This transverse plate carries both fin drives in the flooded tail of an underwater vehicle. Measure from the hull's axis, y to starboard and z up.

- The stern planes' stock lies across, ahead of the plate; the rudders' stock is upright, behind it. They are 150 mm apart, and each drive's feet stand 68.65 mm from its stock.
- M8 bolts: planes at (±78, ±95) and (±273.4, ±37); rudders at (±95, ±78) and (±37, ±251.4).
- Foam, also M8: (±60, 190) ahead, (±190, ±60) behind.
- Oil compensator, M6: (±55, -140).
- Four aluminium frame members, 19.05 mm thick, cross at the diagonals. Their inner edges are 259.5 mm out.
- The skin's inside radius is 310.7 mm.

Cables up to 14 mm must pass, and so must air and water. A fin's 400 N becomes about 0.85 kN at its outer bearing. Four a year, for seawater.

The two stocks settle the thickness: 150 - 2 x 68.65 leaves 12.7 mm. The outer bearing's 0.85 kN acts 75 mm from the plate's middle and twists it with 64 N m, so the disc stays whole except where something must pass.

It is laser-cut from 6061, which welds to the aluminium frame, and is anodised with it. The radius of about 310 mm just clears the skin. Four notches, 19.35 mm wide, slip over the frame members and locate the plate for welding.

Four windows of 90 mm lie on the diagonals at a radius of 190 mm. There they miss every drive bolt and leave room for several cables with a rubber lining. Four round bites in the rim, near top, bottom and flanks, let air and water along the skin.

All 22 M8 and two M6 holes are tapped right through in a jig, so both drives bolt on without nuts.

The model, in build123d:

```python
"""Stern fin bulkhead. The plate is drawn with x to starboard and y upward from the hull's axis (the brief's y and z); z runs aft from its fore face.
The stations, the skin's line and FINS keep the vehicle's axes: x aft, y to starboard, z up."""

import functools
import math
from collections import namedtuple
from build123d import *

PLATE, HEAVY_PLATE = 12.7, 19.05  # frames and bulkheads; root rings and tail longerons
WELD_GAP = 0.15
HULL_R = 350
SKIN = 6
NOSE_TIP = 170
NOSE_R = 280
NOSE_END = 730
TAIL_START = 3840
TAIL_ARC = 1900
TAIL_ANGLE = 21.5
DIAGONALS = (45, 135, 225, 315)
HULL_FORE, HULL_AFT = 1830, 3470
FRAME_R = HULL_R - SKIN - 0.5
ROOT_RING_R = 292
LONGERON = 50
WINDOW_R = 45
WINDOW_AT = 190
LIMBER_R, LIMBER_ANGLE = 14, 12
SECTOR_BOLTS = (60, 190)
COMPENSATOR_Z = -140
COMPENSATOR_BOLT_Y = 55
TUNNEL_WEB_Z = 215
PLANE_POSE = -20
BLOCK_LENGTH = 50.8
BLOCK_BOLT = 37
BOW_FIN_BULKHEAD_X, STERN_FIN_BULKHEAD_X, STOCK_OFFSET = 1345, 4187, 75
Fin = namedtuple("Fin", "name x z axis pose root stub block")  # root, stub, block: distances from the middle along the stock
FINS = (Fin("bow planes", BOW_FIN_BULKHEAD_X - STOCK_OFFSET, 30, (0, 1, 0), PLANE_POSE, 372, 362, 275),
        Fin("stern planes", STERN_FIN_BULKHEAD_X - STOCK_OFFSET, 0, (0, 1, 0), PLANE_POSE, 362, 350, 248),
        Fin("rudders", STERN_FIN_BULKHEAD_X + STOCK_OFFSET, 0, (0, 0, 1), 0, 354, 334, 226))
SERVO_HALF = 70
COVER = 16
COVER_BOLT = 95
Thread = namedtuple("Thread", "pitch clear head sunk key")
METRIC = {3: Thread(0.5, 3.4, 5.5, 6.72, 2.5), 4: Thread(0.7, 4.5, 7, 8.96, 3), 5: Thread(0.8, 5.5, 8.5, 11.2, 4), 6: Thread(1, 6.6, 10, 13.44, 5),
          8: Thread(1.25, 9, 13, 17.92, 6), 10: Thread(1.5, 11, 16, 22.4, 8), 12: Thread(1.75, 13.5, 18, 26.88, 10), 16: Thread(2, 17.5, 24, 33.6, 14)}
Bore = namedtuple("Bore", "at d depth tap thread pitch sink ream flat", defaults=(0, 0, 0, 0, 0, False))  # at: the mouth, with z out of the work


def sin(degrees):
    return math.sin(math.radians(degrees))


def cos(degrees):
    return math.cos(math.radians(degrees))


def lift(z):
    return Pos(0, 0, z)


def circle_of(r, angles, z=0):
    """Places on a circle about z; angles is a list or a count."""
    angles = [360 * k / angles for k in range(angles)] if isinstance(angles, int) else angles
    return [Pos(r * cos(a), r * sin(a), z) for a in angles]


def corners(x, y, z=0):
    return [Pos(a * x, b * y, z) for a in (-1, 1) for b in (-1, 1)]


def tapped(at, m, thread, pitch=0, depth=0):
    pitch = pitch or METRIC[m].pitch
    return Bore(at, round(m - pitch + 0.01, 1), depth or thread + 2.5 * pitch, m, thread, pitch)


def tapped_through(at, m, thickness, pitch=0):
    return tapped(at, m, thickness + 2.5 * (pitch or METRIC[m].pitch), pitch)


def outline(points):
    """A face through (x, y) points; (x, y, r) is reached by an arc of radius r, which bulges to the left if r is positive."""
    with BuildSketch() as face:
        with BuildLine():
            for a, b in zip(points, [*points[1:], points[0]]):
                if math.dist(a[:2], b[:2]) > 1e-6:
                    RadiusArc(a[:2], b[:2], b[2]) if len(b) > 2 else Line(a[:2], b[:2])
        make_face()
    return face.sketch.face()


def turned(points, mode=Mode.ADD):
    """Revolves (r, z) points about z."""
    revolve(Plane.XZ * outline(points), Axis.Z, mode=mode)


@functools.cache
def cutter(d, depth, tap, thread, pitch, sink, ream, flat):
    mouth = (tap or ream or d) / 2
    points = [(0, 2), (sink / 2 + 2, 2), (mouth, mouth - sink / 2)] if sink else [(0, 2), (mouth, 2)]
    if tap or ream:
        points += [(mouth, -(thread or depth)), (d / 2, -(thread or depth))]
    with BuildPart() as tool:
        turned(points + [(d / 2, -depth), (0, -depth - (0 if flat else 0.3 * d))])
    return tool.part


def drill(piece, bores):
    """Cuts the holes, and keeps their list and the blank with the piece."""
    blank = piece.part
    add([b.at * cutter(*b[1:]) for b in bores], mode=Mode.SUBTRACT)
    piece.part.blank, piece.part.bores = blank, bores


def ogive(r, length, tip_r):
    """A nose of two arcs: the radius of its shoulder, and the sine of the slope of the normal where the two meet."""
    shoulder = ((length - tip_r) ** 2 + r**2 - tip_r**2) / (2 * (r - tip_r))
    return shoulder, (length - tip_r) / (shoulder - tip_r)


def skin_arcs(inset):
    """The skin's line, inset below the surface, as stretches (last x, centre x, centre r, radius); a radius of 0 is straight."""
    shoulder, lean = ogive(HULL_R, NOSE_END - NOSE_TIP, NOSE_R)
    return [(NOSE_TIP + NOSE_R - (NOSE_R - inset) * lean, NOSE_TIP + NOSE_R, 0, NOSE_R - inset),
            (NOSE_END, NOSE_END, HULL_R - shoulder, shoulder - inset),
            (TAIL_START, 0, 0, 0),
            (TAIL_START + (TAIL_ARC - inset) * sin(TAIL_ANGLE), TAIL_START, HULL_R - TAIL_ARC, TAIL_ARC - inset),
            (math.inf, 0, 0, 0)]


def skin_r(x, inset=0):
    arcs = skin_arcs(inset)
    last, cx, cr, radius = next(arc for arc in arcs if x <= arc[0])
    if radius:
        return cr + math.sqrt(max(radius**2 - (x - cx) ** 2, 0))
    return HULL_R - inset if x <= TAIL_START else skin_r(arcs[3][0], inset) - (x - arcs[3][0]) * sin(TAIL_ANGLE) / cos(TAIL_ANGLE)


HULL_MID = (HULL_FORE + HULL_AFT) / 2
LONGERON_INSET = SKIN + 0.3
SECTOR_HOLES = [Pos(side * SECTOR_BOLTS[0], SECTOR_BOLTS[1]) for side in (-1, 1)]
COMPENSATOR_FEET = [Pos(side * COMPENSATOR_BOLT_Y, COMPENSATOR_Z) for side in (-1, 1)]


def frame_r(x, thickness=PLATE):
    return round(min(skin_r(x + side * thickness / 2, SKIN + 0.5) for side in (-1, 1)), 1)


def cut_notches(x, thickness=PLATE):
    """Four notches for the longerons, in the sketch of a transverse plate."""
    bottom = min(skin_r(x + side * thickness / 2, LONGERON_INSET + LONGERON) for side in (-1, 1)) - WELD_GAP
    with PolarLocations(round(bottom, 1), 4, DIAGONALS[0]):
        Rectangle(2 * LONGERON, (PLATE if x < HULL_MID else HEAVY_PLATE) + 2 * WELD_GAP, align=(Align.MIN, Align.CENTER), mode=Mode.SUBTRACT)


def cut_windows(at=WINDOW_AT, r=WINDOW_R, angles=DIAGONALS):
    with BuildSketch() as windows:
        with Locations(*circle_of(at, angles)):
            Circle(r)
    add(windows.sketch, mode=Mode.SUBTRACT)


def cut_bay(low, high, corner):
    """A window right across a plate between two heights, inside its rim."""
    with BuildSketch() as window:
        Circle(ROOT_RING_R)
        with Locations((0, (low + high) / 2)):
            Rectangle(2 * FRAME_R, high - low, mode=Mode.INTERSECT)
        fillet([v for v in window.vertices() if min(abs(v.Y - low), abs(v.Y - high)) < 0.01], corner)
    add(window.sketch, mode=Mode.SUBTRACT)


def cut_limbers(r):
    """Notches in the rim let air along the crown and water along the keel."""
    with PolarLocations(r, 4, LIMBER_ANGLE):
        Circle(LIMBER_R, mode=Mode.SUBTRACT)


def sector_holes(turns, holes=SECTOR_HOLES):
    return [Rot(0, 0, a) * p for a in turns for p in holes]


def face_holes(places, m):
    return [tapped_through(p * lift(PLATE), m, PLATE) for p in places]


def drive_feet(fin):
    """The bolts of a fin's servo and pillow blocks, in its bulkhead."""
    feet = [*corners(SERVO_HALF + COVER / 2, COVER_BOLT), *corners(fin.block + BLOCK_LENGTH / 2, BLOCK_BOLT)]
    return [Pos(0, fin.z) * Rot(0, 0, 90 * fin.axis[2]) * p for p in feet]


x = STERN_FIN_BULKHEAD_X
fins = FINS[1:]
bores = face_holes(sector_holes((90, 270)), 8)

with BuildPart() as plate:
    with BuildSketch():
        Circle(frame_r(x))
        cut_windows()
        if x < HULL_MID:  # to keep the bow light
            cut_bay(TUNNEL_WEB_Z + 16, FRAME_R, 10)
            cut_bay(-FRAME_R, -TUNNEL_WEB_Z - 16, 10)
            cut_windows(WINDOW_AT, 72, (0, 180))
        cut_notches(x)
        cut_limbers(frame_r(x))
    extrude(amount=PLATE)
    drill(plate, [*face_holes([*(p for fin in fins for p in drive_feet(fin)), *SECTOR_HOLES], 8), *face_holes(COMPENSATOR_FEET, 6), *bores])

result = plate.part
```
